A vacuum pump's diaphragm is driven by this rod, which rocks 2.2° each way at 1,400 rpm and carries up to 350 N. From the centre of its 47×12 mm ball bearing, the diaphragm's underside lies 79 mm up, flat to radius 14.5 mm, then climbs 3 mm by radius 20 mm and is to be clamped out to radius 23 mm; a hold-down plate seats on the rod through the diaphragm's 13 mm hole, and its M6 screw reaches 9.7 mm into the rod with 3.3 kN. A counterweight passes 8 mm in front of the bearing's middle and the housing stands 10 mm behind it; the space is dry, at room pressure, and 10,000 rods are needed yearly.

The rod needs a stiff eye, a light shank and a top that fits the diaphragm. Die-cast A380 gives all three in one piece and keeps the shaking mass low; only the eye, the top land, the seat and the thread are machined.

The eye is 15 mm wide, which leaves 0.5 mm to the counterweight, with about 4 mm of wall round the bearing. The bearing presses in from the front against a 1.5 mm lip, with retaining compound: aluminium outgrows steel, and the 0.02 mm press is gone once the rod is about 40 °C warmer.

The shank is an I section with a 3 mm web. Its smallest area is about 120 mm², so 350 N gives 3 MPa. A round boss surrounds the screw hole where the web alone would be too thin. The M6 thread is 13 mm deep, so the screw can't bottom. 

The top is dished by 3 mm to match the diaphragm. Beyond radius 23 mm its edge falls away, so the rubber doesn't bend over a sharp corner.

The part in CadQuery (millimetres):

```python
"""Connecting rod."""

import cadquery as cq

LEAD_IN = 0.6  # chamfer at the mouth of each bored seat
ROD_L = 79
ROD_FLAT_R, ROD_DISH_R, ROD_DISH_H, ROD_TOP_R, EYE_D, EYE_W, EYE_LIP = 14.5, 20, 3, 25, 55, 15, 1.5
CLAMP_R = 23
ROD_BEARING = (25, 47, 12)
BEARING_PRESS = 0.02
M6_ROD = (5, 15, 6, 13)  # drill, depth, thread, tapped depth


# Half of the eye and shank, drafted from the middle plane
web = (
    cq.Workplane("YZ")
    .polyline([(-16, 20), (16, 20), (9, ROD_L - 3), (-9, ROD_L - 3)])
    .close()
    .extrude(5, taper=2)
)
pocket_outline = (
    cq.Sketch()
    .polygon([(29, 11), (29, -11), (ROD_L - 7, -5.6), (ROD_L - 7, 5.6), (29, 11)])
    .vertices()
    .fillet(2)
)
pocket = cq.Workplane("ZY", origin=(5, 0, 0)).placeSketch(pocket_outline).extrude(3.5, taper=3)

rod = (
    cq.Workplane("YZ")
    .circle(EYE_D / 2 + 0.2)
    .extrude(EYE_W / 2, taper=1.5)
    .union(web)
    .cut(pocket)  # pockets leave an I section
    .mirror("YZ", union=True)
)

# the dish matches the diaphragm's underside
dish = (
    cq.Workplane("XZ", origin=(0, 0, ROD_L))
    .polyline([
        (0, -19), (4, -19), (6, -16), (6, -5.5), (ROD_FLAT_R, -3.4),
        (ROD_TOP_R, -0.5), (ROD_TOP_R, ROD_DISH_H - 0.5), (CLAMP_R, ROD_DISH_H),
        (ROD_DISH_R, ROD_DISH_H), (ROD_FLAT_R, 0), (0, 0),
    ])
    .close()
    .revolve(360, (0, 0, 0), (0, 1, 0))
    .edges(cq.selectors.NearestToPointSelector((0, 0, ROD_L - 5.5)))
    .fillet(1.5)
    .edges(cq.selectors.NearestToPointSelector((0, 0, ROD_L + ROD_DISH_H - 0.5)))
    .fillet(1)
)

# Bearing seat with its lead-in, and the drafted lip behind it
seat_r = (ROD_BEARING[1] - BEARING_PRESS) / 2
bore = (
    cq.Workplane("XY")
    .polyline([
        (-EYE_W / 2, 0), (-EYE_W / 2, seat_r + LEAD_IN), (-EYE_W / 2 + LEAD_IN, seat_r),
        (EYE_W / 2 - EYE_LIP, seat_r), (EYE_W / 2 - EYE_LIP, 21.08), (EYE_W / 2, 21), (EYE_W / 2, 0),
    ])
    .close()
    .revolve(360, (0, 0, 0), (1, 0, 0))
)

# A drilled hole with its point, and its thread at the major diameter
d, depth, thread, tapped = M6_ROD
screw_hole = (
    cq.Workplane("XZ", origin=(0, 0, ROD_L))
    .polyline([
        (0, 0), (thread / 2, 0), (thread / 2, -tapped), (d / 2, -tapped),
        (d / 2, -depth), (0, -depth - 0.3 * d),
    ])
    .close()
    .revolve(360, (0, 0, 0), (0, 1, 0))
)

result = rod.union(dish).cut(bore).cut(screw_hole)
```
